- Carries a vehicle's power electronics above its steel deck, with cables running beneath.
- Datum: deck top above the rear axle's centre; x rearward, y right.
- Deck threads: M6 at x = -105 and 35, y = ±194.
- Room: side gussets at y = ±212, an upright plate at x = 70.
- Units, each on M5 screws: controller (-142, -148), (-142, -12); contactor (-180, 50), (-120, 50); fuses (-182, 142), (-98, 142), (-52, 142), (32, 142).
- Circuit board 130 x 190 mm, centred at (-15, -62). M3 standoffs at x = ±59, y = -89, 0 and 89 from its centre, and at (-16, 89).
- Deck cable grommets, 31 mm across, at (-80, 100) and (-5, 75); both stay reachable.
- About 1.2 kg in all; vibration; heat from a controller giving 70 A for 10 s.
- 400 a year.

Heat matters more than weight here, so I use aluminium. A 3 mm 5052 sheet folds without cracking and takes up the controller's short peaks: in 10 s their heat runs only about 50 mm out through it, and over the next few minutes it reaches the whole area.

The section is a wide hat. The top is 350 mm across and stands 32 mm above the deck, which leaves 29 mm under it for cables and nuts. Feet 30 mm wide turn outward to the M6 threads, where a long hex key reaches them past the units. They end at y = ±205, 7 mm inside the gussets. The shelf runs from x = -195 to 60, so it covers every unit and clears the rear plate by 10 mm.

All units are screwed from above, so their nuts must hold themselves. The eight M5 positions get 6.4 mm holes for clinch nuts and the seven board positions 4.2 mm holes for clinch standoffs. The shelf can then be fitted out on the bench.

Two 44 mm openings stand over the deck's grommets, with 6.5 mm to spare all round. The motor's cables bend over the edge of one of them on their way up to the controller, and on bare sheet vibration would chafe them. So each opening is lined with 140 mm of push-on rubber edge trim for 3 mm sheet, glued on at the bench before any cable goes through. It has no steel core, so that it follows the 22 mm radius, and its back is at most 2 mm thick, which leaves 4.5 mm clear round the grommets. The trim's legs may reach 5 mm over the sheet at most, since a fuse holder's foot starts 5.8 mm from the front opening. Holes that take clinch parts are drilled, since these need a clean wall.

CAD program (CadQuery, mm):

```python
"""Electrics shelf."""

import cadquery as cq

CLEAR = {3: 3.4, 4: 4.5, 5: 5.5, 6: 6.6, 8: 9, 10: 11, 12: 13}  # ISO 273 clearance holes
CLINCH = {4: (5.4, 7.9), 5: (6.4, 8.7)}  # self-clinching nuts: hole, body
GROMMET_HOLE = 28
MOTOR_PORT, REAR_PORT = (-80, 100), (-5, 75)  # cable holes
SHELF_X, SHELF_HALF, SHELF_H, SHELF_T = (-195, 60), 175, 32, 3
SHELF_SCREWS = [(x, y) for x in (-105, 35) for y in (-194, 194)]
DRIVE_BOARD_AT = (-15, -62)
DRIVE_BOARD_HOLES = [(x, y) for x in (-59, 59) for y in (-89, 0, 89)] + [(-16, 89)]  # from the board's centre; the last supports it beside a circuit breaker that it carries
CONTROLLER_AT, CONTROLLER_EARS = (-142, -80), [(0, -68), (0, 68)]
CONTACTOR_AT, CONTACTOR_EARS = (-150, 50), [(-30, 0), (30, 0)]
FUSE_AT, BOARD_FUSE_AT, FUSE_EARS = (-140, 142), (-10, 142), [(-42, 0), (42, 0)]


def shifted(points, by):
    return [(x + by[0], y + by[1]) for x, y in points]


def unit_screws():
    return shifted(CONTROLLER_EARS, CONTROLLER_AT) + shifted(CONTACTOR_EARS, CONTACTOR_AT) + shifted(FUSE_EARS, FUSE_AT) + shifted(FUSE_EARS, BOARD_FUSE_AT)


def at_bend(edge):
    return abs(edge.Center().y) < SHELF_HALF + 1


def inside_bend(edge):
    return SHELF_T - 1 < edge.Center().z < SHELF_H - 1


leg = [
    (SHELF_HALF - SHELF_T, SHELF_H - SHELF_T),
    (SHELF_HALF - SHELF_T, 0),
    (SHELF_HALF + 30, 0),
    (SHELF_HALF + 30, SHELF_T),
    (SHELF_HALF, SHELF_T),
    (SHELF_HALF, SHELF_H),
]
shelf = (
    cq.Workplane("YZ", origin=(SHELF_X[0], 0, 0))
    .polyline(leg + [(-y, z) for y, z in leg[::-1]])
    .close()
    .extrude(SHELF_X[1] - SHELF_X[0])
)
shelf = shelf.edges("|X").filter(lambda e: at_bend(e) and inside_bend(e)).fillet(3)
shelf = shelf.edges("|X").filter(lambda e: at_bend(e) and not inside_bend(e)).fillet(3 + SHELF_T)

shelf = (
    shelf.copyWorkplane(cq.Workplane("XY"))
    .pushPoints(SHELF_SCREWS)
    .circle(CLEAR[6] / 2)
    .cutBlind(SHELF_H)
    .pushPoints(unit_screws())
    .circle(CLINCH[5][0] / 2)
    .cutBlind(SHELF_H)
    .pushPoints(shifted(DRIVE_BOARD_HOLES, DRIVE_BOARD_AT))
    .circle(4.2 / 2)
    .cutBlind(SHELF_H)
    .pushPoints([MOTOR_PORT, REAR_PORT])
    .circle((GROMMET_HOLE + 16) / 2)  # lined with rubber edge trim, since cables bend over them
    .cutBlind(SHELF_H)
)

result = shelf
```
